On a satellite's top panel a photodiode measures the sun, and glints from the solar cells on both sides of it would falsify the reading; this part must keep them out while leaving the sky open. From the diode's centre on the panel's face, the diode is 4 mm across and 5.09 mm along, 0.85 high, with a 2.85 mm square chip 0.45 above the panel. The cells' glass starts 10.2 mm to each side, 0.3 high, and blobs of silicone come as near as 5.7 mm, while 16 mm is free each way along. The open wings carry more cells on their undersides, 4.1 mm above the panel and from 66 mm out to each side. A bead of silver-filled silicone at each end of the part earths it to the panel. It is bonded to the panel in vacuum, sees launch vibration and −30 to +70 °C, and ten a year are wanted.

The glass of the panel's cells lies lower than the chip, and the wings' cells are seen only about 3° above it, so a low frame round the diode is enough; a tall hood would cost sky. At 1.2 mm the frame stands 0.75 mm above the chip. Light from either side less than about 9.6° above the panel cannot reach the chip (0.75 over 4.4 mm), and that includes any direct glint from the cells.

The window is 6 × 6.5 mm, which leaves 1.0 and 0.7 mm at the diode's sides, but only 0.5 mm at its corners, for placing. Its 1.6 mm corner radii let an ordinary cutter make it.

Outside, the frame is 9 mm across, clear of the silicone by more than 1 mm a side. It is 16 mm long, because the free room is that way and the ends give the glue its area. Four 0.8 mm holes near the corners let the glue vent, so no air stays trapped under the frame in vacuum.

It is milled from 6061 and anodised, dark and matt: bright window walls would mirror sun lower than about 25° onto the chip (0.75 over 1.6 mm). Anodising insulates, so the two end faces are masked or filed bare where the silver-filled beads earth the frame; otherwise it could charge up beside the diode.

The part in build123d (millimetres):

```python
"""Sun baffle. A flat frame that keeps glints from the cells off the photodiode; its glue vents through the corner holes."""

from build123d import *

BAFFLE, BAFFLE_R, BAFFLE_WINDOW, BAFFLE_WINDOW_R = (9, 16, 1.2), 0.6, (6, 6.5), 1.6
BAFFLE_HOLE = (3.2, 6.7)
BAFFLE_HOLE_D = 0.8
SIGNS = (1, -1)


def four(x, y):
    return [(sx * x, sy * y) for sy in SIGNS for sx in SIGNS]


def holes(points, d):
    with Locations(*points):
        Circle(d / 2, mode=Mode.SUBTRACT)


with BuildPart() as baffle:
    with BuildSketch():
        RectangleRounded(*BAFFLE[:2], BAFFLE_R)
        RectangleRounded(*BAFFLE_WINDOW, BAFFLE_WINDOW_R, mode=Mode.SUBTRACT)
        holes(four(*BAFFLE_HOLE), BAFFLE_HOLE_D)
    extrude(amount=BAFFLE[2])

result = baffle.part
```
